- Closes and stiffens one long side of a carrier's lifting deck. Heights are measured down from the deck's top.
- Deck plate: steel, 8 mm thick, its straight edge 5 mm inside the deck's outline.
- At either end it meets a rolled edge strip, 5 mm thick and 35 mm high, with a 2 mm bevel on its top outer edge. The strips' ends stand 1,950.6 mm apart.
- A safety scanner's beam runs 77 mm below the top when the deck is down, along the whole side. Keep 20 mm above it.
- Workers' clothes and slings brush past the ends.
- The deck carries 3 t; this edge shares in its bending.
- Needed: 200 a year.

The deck's edge gains stiffness with the cube of its height, so I let this strip hang lower than its neighbours. At 52 mm it is (52/35)³ = 3.3 times as stiff upright as a 35 mm strip. Its lower edge stays 25 mm above the scanner's beam.

It is laser-cut from 5 mm S355, which brings it flush with the deck's outline and welds to plate and end strips.

The length is 1,950 mm, with 0.3 mm at either end for the weld. Over the last 17 mm the lower edge rises at 45° from 52 to 35 mm. It meets the end strips at their own height, without a hanging corner that could catch a sling.

The top outer edge gets a 2 mm bevel, ground after cutting, so that the line runs on round the deck. The strip stays flat and needs no bending.

The model, in CadQuery:

```python
"""Deck skirt, drawn lying flat: its outer face is up, and y = 0 is the deck's top."""

import cadquery as cq

DECK_EDGE = 35
DECK_RIM_T = 5
DECK_BEVEL = 2
SKIRT_X, SKIRT_DROP = 975, 17

half = [(SKIRT_X - SKIRT_DROP, -DECK_EDGE - SKIRT_DROP), (SKIRT_X, -DECK_EDGE), (SKIRT_X, 0)]
result = (
    cq.Workplane("XY")
    .polyline(half + [(-x, y) for x, y in half[::-1]])
    .close()
    .extrude(DECK_RIM_T)
    .faces(">Z")
    .edges(">Y")
    .chamfer(DECK_BEVEL)
)
```
